Where a 30 mm polished stainless rod leaves an oil-filled actuator barrel, this piece guides the rod, keeps the oil in and the sea out. The barrel's end face is 64 mm across, with four M5 threads on a 52 mm circle. Its 36 mm bore is free for 31 mm, and a recess at its mouth takes a 36 × 2 mm O-ring. The rod moves 150 mm at 16 mm/s with under 100 N of side load. The oil is up to 1 bar above the sea at any depth. A standard 30 × 40 × 7 mm wiper must face the sea. Needed: 24 a year.

Guiding and sealing belong in one piece, so that the seals stay centred on the rod. Acetal runs on polished stainless steel without a separate bush and doesn't corrode. At 24 a year it is turned from bar, with spigot and bore in one chucking.

A spigot 30 mm long, 0.14 mm under the barrel's bore, centres it. The rod's bore is 30.1 mm, and its long guide keeps pressure below 0.1 MPa.

The 18 mm flange holds what the thin spigot can't: a groove for a 2.5 mm O-ring, squeezed 18%, and outside it the wiper's 40 mm seat, 7 mm deep. The wiper keeps grit off the O-ring. Between seat and screw holes 3.2 mm of wall remain. The oil pushes the gland out with only some 50 N, so plastic under four washers is strong enough.

The model, in OpenSCAD:

```openscad
// Rod gland. z runs along the rod toward the sea; the barrel's end face is z = 350.

$fn = 96;

eps = 0.01;

CLEAR_M5 = 5.5;
LEAD_IN = 0.5;
SPIGOT_PLAY = 0.14;  // the hard anodising of the barrel's bore takes 0.03 of it
BARREL_END = 350;
BARREL_D = 64;
BARREL_BORE = 36;
BARREL_PCD = 52;
ROD_D = 30;
GLAND_Z = 320;
GLAND_T = 18;
WIPER = [40, 7];

r = BARREL_D / 2;
bore = ROD_D / 2 + 0.05;
spigot = (BARREL_BORE - SPIGOT_PLAY) / 2;
end = BARREL_END + GLAND_T;

// Corners of an O-ring groove in a bore, with z falling: 18% squeeze, 70% fill, the rod's play included.
function seal_groove(radius, z, cord) =
    let (floor_r = radius + 0.8 * cord, half = round(6.8 * cord) / 10)
    [[radius, z + half], [floor_r, z + half], [floor_r, z - half], [radius, z - half]];

module barrel_screws() {
    for (k = [0:3])
        rotate([0, 0, 45 + 90 * k])
            translate([BARREL_PCD / 2, 0, 0])
                children();
}

module gland_body() {
    rotate_extrude()
        polygon(concat(
            [
                [bore + LEAD_IN, GLAND_Z],
                [spigot - LEAD_IN, GLAND_Z],
                [spigot, GLAND_Z + 1],
                [spigot, BARREL_END],
                [r, BARREL_END],
                [r, end - LEAD_IN],
                [r - LEAD_IN, end],
                [WIPER[0] / 2, end],
                [WIPER[0] / 2, end - WIPER[1]],
                [bore, end - WIPER[1]]
            ],
            seal_groove(bore, BARREL_END + 5, 2.5),
            [[bore, GLAND_Z + 1]]
        ));
}

difference() {
    gland_body();
    barrel_screws()
        translate([0, 0, BARREL_END - eps])
            cylinder(d = CLEAR_M5, h = GLAND_T + 2 * eps);
}
```
